- Job: carries a clamp's tooling and presses it on the work.
- Datum: shaft axis at x = y = 0. The work lies on the +x side of the tool face.
- Shaft end: an octagon 23.03 mm across flats and 25 mm long, with flats square to x and y. A plug spreads it after fitting. There may be no backlash, and the arm must come off again.
- Tool face: at x = -70, 25 mm wide, free from y = -52 outward. Holes along x at y = -70, -100 and -130 (11 mm), and at -85 and -115 (8 H7).
- Load: 225 N m about the shaft, applied anywhere along the tool face, and 1 kg of tooling.
- Weld spatter; the arm should be easy to see.
- Two in each clamp, so 2,000 a year.

Everything lies in one plane and the tool face is 25 mm wide, so the arm is cut by laser from 25 mm C45 plate. The tool face is then milled, and the octagon broached to 23 mm, which makes it 0.03 mm tight on the shaft. Two M4 threads beside the socket take a puller.

The hub is 47 mm across, and a slanted leg of about the same depth leads to a bar 30 mm deep. The bar is weakest at the first 11 mm hole, where 14 x 30² / 6 = 2,100 mm³ is left. With the load at the tip, 225 / 0.14 = 1,610 N acts 70 mm away and gives 54 MPa. That is low for C45, and the depth keeps the arm stiff.

Above the tool face, at y = -50, the arm steps out by 5 mm. The 2 mm radius in that corner ends at y = -52, so the face is flat from there outward, as the brief wants. With the step itself at y = -52, the face would be flat only from y = -54, 2 mm short. The arm is painted orange, with the fitting faces masked.

The part in OpenSCAD (millimetres):

```openscad
// Arm.

$fn = 96;

EDGE = 0.4; // broken edges
DRILL = 3.3; // M4
END_PLAY = 0.2;
OCTAGON = 23;
ARM_T = 25;
ARM_R = 23.5;
ARM_BACK_SLANT = 17;
ARM_SLANT = 15;
ARM_OFFSET = 70;
ARM_BAR = 30;
ARM_REACH = 140;
ARM_STEP = 5;
ARM_ROOT = 50;
ARM_ROOT_R = 2; // the root's radius ends at y = -52, where the tool face must be free
ARM_HEEL_R = 26;
ARM_THROAT_R = 10;
TOOL_PITCH = 15;
TOOL_END = 10;
TOOL_BOLT = 11; // NAAMS: M10 clearance and 8 H7 in turn
TOOL_DOWEL = 8;
TOOL_HOLES = [for (k = [0:4]) [-ARM_REACH + TOOL_END + k * TOOL_PITCH, k % 2 == 1 ? TOOL_DOWEL : TOOL_BOLT]];
PULLER_M = 4;
PULLER_THREAD = 8;
PULLER_HOLES = [[0, 16], [0, -16]];
eps = 0.01;

// Points on an arc, from angle a to angle b.
function arc(centre, r, a, b) =
    let (n = ceil(abs(b - a) * $fn / 360))
    [for (i = [0:n]) let (t = a + (b - a) * i / n) centre + r * [cos(t), sin(t)]];

// A through hole from z = 0 downward, with chamfered mouths.
module through(d, depth, lead, lead_out) {
    r = d / 2;
    rotate_extrude()
        polygon([
            [0, eps], [r + lead, eps], [r + lead, 0], [r, -lead],
            if (lead_out > 0) [r, lead_out - depth],
            [r + lead_out, -depth], [r + lead_out, -depth - eps], [0, -depth - eps]
        ]);
}

// A hole from z = 0 upward, drilled through and tapped from each end.
module tapped_both_ends(d, thread, length) {
    half = [
        [DRILL / 2, thread], [d / 2, thread], [d / 2, EDGE],
        [d / 2 + EDGE, 0], [d / 2 + EDGE, -eps], [0, -eps]
    ];
    rotate_extrude()
        polygon(concat(half, [for (i = [len(half) - 1:-1:0]) [half[i][0], length - half[i][1]]]));
}

module octagon(across) {
    rotate(22.5) circle(r = across / 2 / cos(22.5), $fn = 8);
}

// The cranked arm, counterclockwise, drawn in by inset.
function arm_outline(inset = 0) =
    let (
        back = -ARM_OFFSET - ARM_BAR,
        face = -ARM_OFFSET,
        throat = ARM_STEP - ARM_OFFSET,
        heel_x = back + ARM_HEEL_R,
        heel_y = heel_x * tan(ARM_BACK_SLANT) + (ARM_R - ARM_HEEL_R) / cos(ARM_BACK_SLANT),
        throat_x = throat + ARM_THROAT_R,
        throat_y = throat_x * tan(ARM_SLANT) - (ARM_R + ARM_THROAT_R) / cos(ARM_SLANT)
    )
    concat(
        arc([0, 0], ARM_R - inset, ARM_SLANT - 90, ARM_BACK_SLANT + 90),
        arc([heel_x, heel_y], ARM_HEEL_R - inset, ARM_BACK_SLANT + 90, 180),
        [[back + inset, -ARM_REACH + inset], [face - inset, -ARM_REACH + inset]],
        arc([face + ARM_ROOT_R, -ARM_ROOT - ARM_ROOT_R], ARM_ROOT_R + inset, 180, 90),
        [[throat - inset, -ARM_ROOT + inset]],
        arc([throat_x, throat_y], ARM_THROAT_R + inset, 180, ARM_SLANT + 90)
    );

// The arm's body, with the rims of both faces chamfered.
module arm_body() {
    full = arm_outline();
    rim = arm_outline(EDGE);
    n = len(full);
    polyhedron(
        points = concat(
            [for (p = rim) [p[0], p[1], 0]],
            [for (p = full) [p[0], p[1], EDGE]],
            [for (p = full) [p[0], p[1], ARM_T - EDGE]],
            [for (p = rim) [p[0], p[1], ARM_T]]
        ),
        faces = concat(
            [[for (i = [0:n - 1]) i]],
            [for (k = [0:2], i = [0:n - 1])
                let (a = k * n + i, b = k * n + (i + 1) % n) [a, a + n, b + n]],
            [for (k = [0:2], i = [0:n - 1])
                let (a = k * n + i, b = k * n + (i + 1) % n) [a, b + n, b]],
            [[for (i = [n - 1:-1:0]) 3 * n + i]]
        ),
        convexity = 6
    );
}

difference() {
    arm_body();
    translate([0, 0, -eps])
        linear_extrude(ARM_T + 2 * eps) octagon(OCTAGON);
    translate([0, 0, ARM_T])
        through(OCTAGON - END_PLAY, ARM_T, EDGE, EDGE);
    for (p = PULLER_HOLES)
        translate(p) tapped_both_ends(PULLER_M, PULLER_THREAD, ARM_T);
    for (hole = TOOL_HOLES)
        translate([-ARM_OFFSET, hole[0], ARM_T / 2])
            rotate([0, 90, 0]) through(hole[1], ARM_BAR, EDGE, 0);
}
```
